This part closes the gear room of an outdoor steering servo and bolts it to the car. Heights are from the joint with the case below; x runs from the middle.

- Joint: 65 x 30 mm. The case below has a groove 1.98 mm deep, from 0.8 mm in from the edge to 1.94 mm at the sides and 2.1 mm at the ends; round each top screw it widens to a radius of 1.99 mm. Its gasket works at 0.78 mm high.
- Car tray: touches at +1.4; 5.8 mm rubber mounts on 75 x 18 mm.
- Output: 8 x 16 x 4 mm bearing at x = -15.9, underside at +11.6, 450 N; 8 x 1 mm O-ring above it. The steering arm turns at +19.
- Two gear-pin bushes, 7.6 x 3 mm, undersides at +11.4, x = 0 and 13.65; 390 N.
- Gears to clear, each free to rise 0.2 mm: the output gear, 25.3 mm across, up to +7.1; at x = 0, 21.9 mm across, up to +11.1; at x = 13.65, 23 mm across up to +0.5, then 15.5 mm up to +7.1. The pinions on both pins end at +11.2.
- Stop: a lug on the output gear, 20° wide, radius 7.5 to 12.4 mm, from +7.1 to +11.1, must halt at ±95° under 5.9 N m.
- Screws: 2.5 mm at (±28, ±10.5), rising to +8.6; 2 x 22 mm from above at (-7.7, ±12.5).
- Label: 23.8 x 18.2 mm.
- 20,000 a year.

With bearing seats, stops, ears and a sealed rim in one part, moulding in glass-filled nylon is the obvious route at this volume. Walls are 1.9 mm.

The bearing presses into a 15.94 mm bore inside a stepped round boss, with the O-ring's groove above it. The bushes press into two bosses under the roof. All three seats open downward, so one core forms them together and keeps their spacing.

Two stop blocks, each 25° wide, are left standing between roof and wall. The lug meets 3.9 x 3.5 mm of block at a mean radius of 10.45 mm: 5.9 N m gives 565 N, or 41 MPa.

A 1.2 mm tongue enters the groove and squeezes the gasket. Its inner flanks have 0.04 mm of play at the sides and set the case crosswise; round each top screw it widens into a spigot.

The ears are 4.1 mm thick with a central gusset. Their mounting holes open to the ends through slots. The top screws' pockets break out through the sides.

The model, in CadQuery:

```python
"""Top case. z = 0 is the underside of the whole servo; the joint with the case below is at z = 39."""

import math
import cadquery as cq

LENGTH, WIDTH, CORNER_R = 65, 30, 2
DRAFT = 0.5
SHUT_DRAFT = 3  # on the sides of the round bosses
TOP_SEAM = 39
SEAM_EDGE = 0.15
EAR_SPAN, EAR_Z, EAR_TOP, EAR_ROOT_R = 82, 40.4, 44.5, 1.2
MOUNT_X, MOUNT_Y, MOUNT_D, MOUNT_SLOT = 75, 18, 5.8, 4  # giant-scale servo tray, 75 x 18
GUSSET_T, GUSSET_TOP = 1.4, 48.5
SHOULDER_Z, PAD_Z = 49.5, 54.5
EDGE_R = 0.6
PAD_END_X, PAD_END_Y, PAD_FOOT_X = 25.8, 9.7, 30.6
FACET_START_X, FACET_END_Z = -7, 50.5
STEP_D, STEP_Z, BOSS_D, BOSS_Z = 25.4, 55.8, 17, 57.1
LABEL_X, LABEL_L, LABEL_W, LABEL_R, LABEL_T = 12.1, 23.8, 18.2, 1.5, 0.2
TOP_SCREW_X, TOP_SCREW_Y, TOP_SCREW_Z, TOP_POCKET_D = -7.7, 12.5, 52, 4.4
WALL = 1.9
RIM = 0.8  # the case parts seat on this rim and on the corner posts; the gasket's groove lies behind it
TONGUE_H = 1.2
FREE_PLAY = 0.2
CASE_SCREW_X, CASE_SCREW_Y, CASE_SCREW_Z, POST_R = 28, 10.5, 2.6, 2.8
CASE_SCREW_D, CASE_SCREW_L = 2.5, 45
TOP_SCREW_D = 2
TOP_POST_R = 1.95
PILOT = 0.8  # a thread-forming screw's hole, as a share of its diameter; glass-filled nylon takes a tenth of a millimetre more
LEAD_IN = 0.3
INSIDE_R = 0.5
OUTPUT_X = -15.9
CENTRE_X = 0
SECOND_X = 13.65
BUSH_D, BUSH_L, BUSH_PROUD, LOW_BUSH_Z = 7.6, 3, 0.2, 32  # at stall the centre pin's upper bush bears on the nylon with 390 N, 22 MPa
PLASTIC_PRESS = 0.06
FLOAT, FACE_GAP = 0.2, 0.6  # each gear can rise by FLOAT; gears that pass over each other lie FACE_GAP apart
THRUST = 0.1  # a pinion stands this far out of its wheel and takes the end thrust
WHEEL_1_T = 1.5
WHEEL_2_T = 2.3
WHEEL_3_T = 3.4
OUTPUT_T = 6
TRAVEL, LUG_HALF, STOP_BLOCK_ANGLE = 95, 10, 25  # degrees
BEARING_BORE = 8
BEARING_D = 16
BEARING_W = 4
INNER_RING_D = 10.4
HIGH_BEARING_Z = 50.6
SEAL_GROOVE_D = 9.6
SEAL_GROOVE_H = 1.3
SLOPE = math.tan(math.radians(DRAFT))
ROOF_Z = PAD_Z - WALL
GEAR_1_Z = LOW_BUSH_Z + BUSH_L
WHEEL_2_Z = GEAR_1_Z + THRUST + WHEEL_1_T + FACE_GAP
PINION_3_Z = WHEEL_2_Z + WHEEL_2_T + FACE_GAP
OUTPUT_TOP = PINION_3_Z + OUTPUT_T
WHEEL_3_Z = OUTPUT_TOP + FACE_GAP
STACK_TOP = WHEEL_3_Z + WHEEL_3_T + THRUST
HIGH_BUSH_Z, STOP_Z = STACK_TOP + FLOAT, OUTPUT_TOP + FLOAT + 0.3
BEARING_MOUTH, SEAL_Z = HIGH_BEARING_Z + 0.1, HIGH_BEARING_Z + BEARING_W + 0.25
CORNERS = [(i * CASE_SCREW_X, j * CASE_SCREW_Y) for i in (-1, 1) for j in (-1, 1)]
TOP_SCREWS = [(TOP_SCREW_X, j * TOP_SCREW_Y) for j in (-1, 1)]
OUTPUT = [(OUTPUT_X, 0)]
BUSHES = [(CENTRE_X, 0), (SECOND_X, 0)]


def up(z):
    return cq.Workplane("XY", origin=(0, 0, z))


def down(z):
    return cq.Workplane(cq.Plane((0, 0, z), (1, 0, 0), (0, 0, -1)))


def polar(radius, degrees):
    return radius * math.cos(math.radians(degrees)), radius * math.sin(math.radians(degrees))


def cone(d0, z0, d1, z1, at):
    """A cone or cylinder about each of the given points, d0 across at z0 and d1 at z1."""
    (z0, d0), (z1, d1) = sorted([(z0, d0), (z1, d1)])
    foot, axis = cq.Vector(0, 0, z0), cq.Vector(0, 0, 1)
    if abs(d0 - d1) < 1e-9:
        solid = cq.Solid.makeCylinder(d0 / 2, z1 - z0, foot, axis)
    else:
        solid = cq.Solid.makeCone(d0 / 2, d1 / 2, z1 - z0, foot, axis)
    return cq.Workplane("XY").pushPoints(at).eachpoint(lambda loc: solid.moved(loc), True)


def rod(d, z0, z1, at):
    return cone(d, z0, d, z1, at)


def peg(d, z0, z1, at, angle=DRAFT):
    """A moulded boss or cored hole, d across at z0 and narrowing toward z1."""
    return cone(d, z0, d - 2 * abs(z1 - z0) * math.tan(math.radians(angle)), z1, at)


def seat(body, d, mouth, floor, at, lead=LEAD_IN):
    """Cuts a straight bore with a lead-in at its mouth."""
    body = body.cut(rod(d, mouth, floor, at))
    return body.cut(cone(d + 2 * lead, mouth, d, mouth + math.copysign(lead, floor - mouth), at))


def rounded(length, width, r):
    return cq.Sketch().rect(length, width).vertices().fillet(r)


def plan(inset):
    """The outline of the case at the top seam, moved inward."""
    return rounded(LENGTH - 2 * inset, WIDTH - 2 * inset, max(CORNER_R - inset, 0.8))


def top_posts(z, r):
    """The plan of the two posts round the top screws, which run into the side walls; it is drawn at z and faces down."""
    centres = [(x, y + math.copysign(WALL, y)) for x, y in TOP_SCREWS]
    return down(z).pushPoints(centres).slot2D(2 * WALL + 2 * r, 2 * r, 90)


def trim(body, point, normal, below=0.0):
    """Takes away all that lies beyond a plane, which is first moved back against its normal."""
    normal = cq.Vector(*normal).normalized()
    origin = cq.Vector(*point) - normal * below
    return body.cut(cq.Workplane(cq.Plane(origin, normal=normal)).rect(200, 200).extrude(100))


def gear_dome(inset):
    """The raised part of the top case: round about the output, faceted and sloping over the motor."""
    r, end = WIDTH / 2 - inset, PAD_FOOT_X + EDGE_R - inset
    dome = (
        up(EAR_Z)
        .moveTo(OUTPUT_X, -r)
        .lineTo(end, -r)
        .lineTo(end, r)
        .lineTo(OUTPUT_X, r)
        .threePointArc((OUTPUT_X - r, 0), (OUTPUT_X, -r))
        .close()
        .extrude(PAD_Z - inset - EAR_Z, taper=DRAFT)
    )
    dome = trim(dome, (PAD_END_X, 0, PAD_Z), (PAD_Z - SHOULDER_Z, 0, PAD_FOOT_X - PAD_END_X), inset)
    # The two long facets beside the label pad
    for side in (1, -1):
        a = cq.Vector(FACET_START_X, side * WIDTH / 2, PAD_Z)
        b = cq.Vector(PAD_END_X, side * PAD_END_Y, PAD_Z)
        c = cq.Vector(PAD_FOOT_X, side * WIDTH / 2, FACET_END_Z)
        dome = trim(dome, a.toTuple(), ((b - a).cross(c - a) * side).toTuple(), inset)
    return dome


def make_cove(envelope):
    """The hollow rounding between the shoulder and the round end of the dome."""
    foot = WIDTH / 2 - (SHOULDER_Z - EAR_Z) * SLOPE
    radius = 1.3
    x0, z0, x1, z1 = foot + 0.8, SHOULDER_Z - 0.05, foot - 0.1, SHOULDER_Z + 0.9
    chord = math.hypot(x1 - x0, z1 - z0)
    sagitta = radius - math.sqrt(radius**2 - chord**2 / 4)
    middle = ((x0 + x1) / 2 - (z1 - z0) / chord * sagitta, (z0 + z1) / 2 + (x1 - x0) / chord * sagitta)
    return (
        cq.Workplane("XZ", origin=(OUTPUT_X, 0, 0))
        .moveTo(x1, z1)
        .lineTo(foot - 1, SHOULDER_Z + 0.9)
        .lineTo(foot - 1, SHOULDER_Z - 1)
        .lineTo(foot + 0.8, SHOULDER_Z - 1)
        .lineTo(x0, z0)
        .threePointArc(middle, (x1, z1))
        .close()
        .revolve(360, (0, 0, 0), (0, 1, 0))
        .intersect(envelope)
    )


def stop_block(start):
    """Part of a ring about the output, from the angle start on; it widens toward the roof by the draft."""
    ring = peg(WIDTH, STOP_Z, PAD_Z, [(0, 0)], angle=-DRAFT).cut(peg(BEARING_D + 1, STOP_Z, PAD_Z, [(0, 0)]))
    corners = [(0, 0), polar(WIDTH, start), polar(WIDTH, start + STOP_BLOCK_ANGLE)]
    back = (PAD_Z - STOP_Z) * SLOPE / math.sin(math.radians(STOP_BLOCK_ANGLE / 2))
    dx, dy = polar(back, start + STOP_BLOCK_ANGLE / 2)
    low = cq.Wire.makePolygon([cq.Vector(x, y, STOP_Z) for x, y in corners], close=True)
    high = cq.Wire.makePolygon([cq.Vector(x - dx, y - dy, PAD_Z) for x, y in corners], close=True)
    wedge = cq.Workplane(obj=cq.Solid.makeLoft([low, high], True))
    return ring.intersect(wedge).translate((OUTPUT_X, 0, 0))


def make_gear_room():
    room = up(TOP_SEAM).placeSketch(plan(WALL)).extrude(EAR_Z - TOP_SEAM)
    upper = up(EAR_Z).placeSketch(plan(WALL)).extrude(SHOULDER_Z - WALL - EAR_Z, taper=DRAFT)
    room = room.union(upper.faces(">Z").edges().fillet(INSIDE_R)).union(gear_dome(WALL))
    # The posts of the case screws and top screws grow thicker toward the roof
    height = PAD_Z - TOP_SEAM
    post_r = POST_R + height * SLOPE
    posts = (
        down(PAD_Z)
        .pushPoints([(x + math.copysign(WALL, x), y + math.copysign(WALL, y)) for x, y in CORNERS])
        .placeSketch(rounded(2 * (post_r + WALL), 2 * (post_r + WALL), post_r))
        .extrude(height, taper=DRAFT)
    )
    room = room.cut(posts)
    room = room.cut(top_posts(PAD_Z, TOP_POST_R + height * SLOPE).extrude(height, taper=DRAFT))
    under_pockets = top_posts(PAD_Z, TOP_POCKET_D / 2 + 1.2).extrude(PAD_Z - TOP_SCREW_Z + 1.4, taper=DRAFT)
    room = room.cut(under_pockets)
    # Two stop blocks are left standing between roof, wall and screw post
    face = 180 - TRAVEL - LUG_HALF
    for start in (face - STOP_BLOCK_ANGLE, -face):
        room = room.cut(stop_block(start))
    return room


def make_tongue():
    """It presses the gasket; round each top screw it widens into a spigot."""
    end_inset, side_inset = RIM + FREE_PLAY, RIM + FREE_PLAY / 2
    inside = (
        down(TOP_SEAM)
        .placeSketch(rounded(LENGTH - 2 * WALL, WIDTH - 2 * WALL, 0.8))
        .extrude(TONGUE_H)
        .cut(top_posts(TOP_SEAM, TOP_POST_R).extrude(TONGUE_H))
        .edges("|Z")
        .filter(
            lambda e: abs(e.Center().x - TOP_SCREW_X) < 2 * TOP_POST_R
            and abs(abs(e.Center().y) - WIDTH / 2 + WALL) < 1e-5
        )
        .fillet(0.3)
    )
    return (
        down(TOP_SEAM)
        .placeSketch(rounded(LENGTH - 2 * end_inset, WIDTH - 2 * side_inset, CORNER_R - side_inset))
        .extrude(TONGUE_H)
        .cut(inside)
        .edges("<Z")
        .chamfer(SEAM_EDGE)
    )


def make_top_case():
    half, tip = LENGTH / 2, EAR_SPAN / 2
    lean = (SHOULDER_Z - EAR_TOP) * math.tan(math.radians(2 * DRAFT))
    envelope = up(EAR_Z).placeSketch(rounded(EAR_SPAN, WIDTH, CORNER_R)).extrude(PAD_Z - EAR_Z, taper=DRAFT)

    # Ears and shoulders
    right = [(tip + 1, EAR_Z), (tip + 1, EAR_TOP), (half, EAR_TOP), (half - lean, SHOULDER_Z)]
    case = (
        cq.Workplane("XZ")
        .polyline(right + [(-x, z) for x, z in reversed(right)])
        .close()
        .extrude(WIDTH, both=True)
        .edges("|Y")
        .filter(lambda e: abs(abs(e.Center().x) - half) < 1e-5)
        .fillet(EAR_ROOT_R)
        .edges("|Y and >Z")
        .fillet(EDGE_R + 0.2)
        .intersect(envelope)
    )
    case = (
        case.edges()
        .filter(
            lambda e: e.BoundingBox().zmin > EAR_TOP - 0.01
            and (abs(e.Center().y) > 1 or abs(e.Center().x) > tip - 1)
        )
        .fillet(EDGE_R)
    )
    case = case.union(up(TOP_SEAM).placeSketch(plan(0)).extrude(EAR_Z - TOP_SEAM))
    case = case.union(gear_dome(0)).union(make_cove(envelope))

    # Pockets for the top screws, open to the sides
    case = case.cut(top_posts(PAD_Z, TOP_POCKET_D / 2 + 0.05).extrude(PAD_Z - TOP_SCREW_Z, taper=2 * DRAFT))
    case = case.edges(">Z").filter(lambda e: e.BoundingBox().xmin < OUTPUT_X + 0.01).fillet(EDGE_R - 0.2)

    # Stepped boss, label recess, gussets and mounting slots
    case = case.union(peg(STEP_D, PAD_Z, STEP_Z, OUTPUT, angle=SHUT_DRAFT)).edges(">Z").fillet(0.3)
    case = case.union(peg(BOSS_D, STEP_Z, BOSS_Z, OUTPUT, angle=SHUT_DRAFT)).edges(">Z").fillet(0.3)
    label = (
        cq.Workplane("XY", origin=(LABEL_X, 0, PAD_Z))
        .placeSketch(rounded(LABEL_L + 0.4, LABEL_W + 0.4, LABEL_R + 0.2))
        .extrude(-LABEL_T)
    )
    case = case.cut(label)
    for way in (-1, 1):
        gusset = (
            cq.Workplane("XY", origin=(way * (half + tip - 1) / 2, 0, EAR_TOP))
            .rect(tip - half + 0.4, GUSSET_T)
            .extrude(GUSSET_TOP - EAR_TOP + 1, taper=2 * DRAFT)
        )
        gusset = trim(gusset, (way * half, 0, GUSSET_TOP), (way * (GUSSET_TOP - EAR_TOP), 0, tip - half - EDGE_R))
        case = case.union(gusset)
    mounts = [(i * MOUNT_X / 2, j * MOUNT_Y / 2) for i in (-1, 1) for j in (-1, 1)]
    case = case.cut(peg(MOUNT_D + 0.08, EAR_TOP + EAR_ROOT_R, EAR_Z, mounts))
    slots = (
        down(EAR_TOP + EAR_ROOT_R)
        .rarray(EAR_SPAN, MOUNT_Y, 2, 2)
        .rect(EAR_SPAN - MOUNT_X, MOUNT_SLOT + 0.08)
        .extrude(EAR_TOP + EAR_ROOT_R - EAR_Z, taper=DRAFT)
    )
    case = case.cut(slots)

    # Gear room, tongue and bosses
    case = case.cut(make_gear_room()).union(make_tongue())
    case = case.union(peg(BEARING_D + 2 * WALL + 1, ROOF_Z + 0.2, BEARING_MOUTH, OUTPUT, angle=SHUT_DRAFT))
    case = case.union(peg(BUSH_D + 2 * WALL + 0.6, ROOF_Z + 0.2, HIGH_BUSH_Z + BUSH_PROUD, BUSHES, angle=SHUT_DRAFT))

    # Seats and screw holes
    case = seat(case, BEARING_D - PLASTIC_PRESS, BEARING_MOUTH, HIGH_BEARING_Z + BEARING_W, OUTPUT)  # press fit for a 688 bearing
    case = case.cut(rod(INNER_RING_D + 1.2, BEARING_MOUTH, SEAL_Z, OUTPUT))
    case = seat(case, SEAL_GROOVE_D, SEAL_Z, SEAL_Z + SEAL_GROOVE_H, OUTPUT, 0.15)
    case = case.cut(rod(BEARING_BORE + 0.3, SEAL_Z, BOSS_Z, OUTPUT))
    case = seat(case, BUSH_D - PLASTIC_PRESS, HIGH_BUSH_Z + BUSH_PROUD, HIGH_BUSH_Z + BUSH_L, BUSHES)
    case = case.cut(peg(PILOT * CASE_SCREW_D + 0.18, TOP_SEAM, CASE_SCREW_Z + CASE_SCREW_L + 0.7, CORNERS))
    case = case.cut(cone(CASE_SCREW_D + 0.2, TOP_SEAM, PILOT * CASE_SCREW_D + 0.1, TOP_SEAM + LEAD_IN, CORNERS))
    return case.cut(peg(TOP_SCREW_D + 0.45, TOP_SCREW_Z, TOP_SEAM - TONGUE_H, TOP_SCREWS))


result = make_top_case()
```
